- One at each end of a 3 kg wall box; carries the box on two bolts.
- Datum: middle of the box's end edge, on the wall plane. The box is 152.4 mm wide and its flat back rests on this part.
- Bolts: 1/4 in (6.35 mm), 50.8 mm either side of the middle and 9.55 mm beyond the end edge. Wall holes may be up to 0.5 mm out.
- Load: up to 30 N along the wall, and about 10 N pulling away from it at the upper end.
- Room: the two flanges may make the box at most 270 mm long; the body is 203.2 mm.
- Splashes and dust. 2,400 a year.

A flat plate does this job, so it is laser-cut from 2 mm DC01 with no bend. The 10 N pull at 9.55 mm gives 96 N mm at the box's edge. Over a section 127 x 2 mm that is about 1 N/mm², so strength is no issue.

The plate reaches 16 mm under the back, which gives room for spot welds, and 19 mm beyond it. That leaves 5.5 mm of steel outside each hole. The holes are 7.9 mm, so each bolt has almost 0.8 mm of play all round, more than the 0.5 mm error in the wall.

The two outer corners are rounded to 8 mm, since they stick out where hands pass. The plate is tumbled to take off the burr, and powder-coated with the box.

CAD program (OpenSCAD, mm):

```openscad
// Mounting flange.

$fn = 96;

length = 203.2;
plate = 2;
flange_w = 127;
flange_out = 19;
flange_lap = 16;
flange_r = 8;
mount_x = 101.6;
mount_y = 222.3;
mount_d = 7.9;  // for 1/4 in bolts

module outline() {
    difference() {
        hull() {
            translate([-flange_w / 2, -flange_lap])
                square([flange_w, flange_lap]);
            for (side = [-1, 1])
                translate([side * (flange_w / 2 - flange_r), flange_out - flange_r])
                    circle(r = flange_r);
        }
        for (side = [-1, 1])
            translate([side * mount_x / 2, (mount_y - length) / 2])
                circle(d = mount_d);
    }
}

linear_extrude(height = plate)
    outline();
```
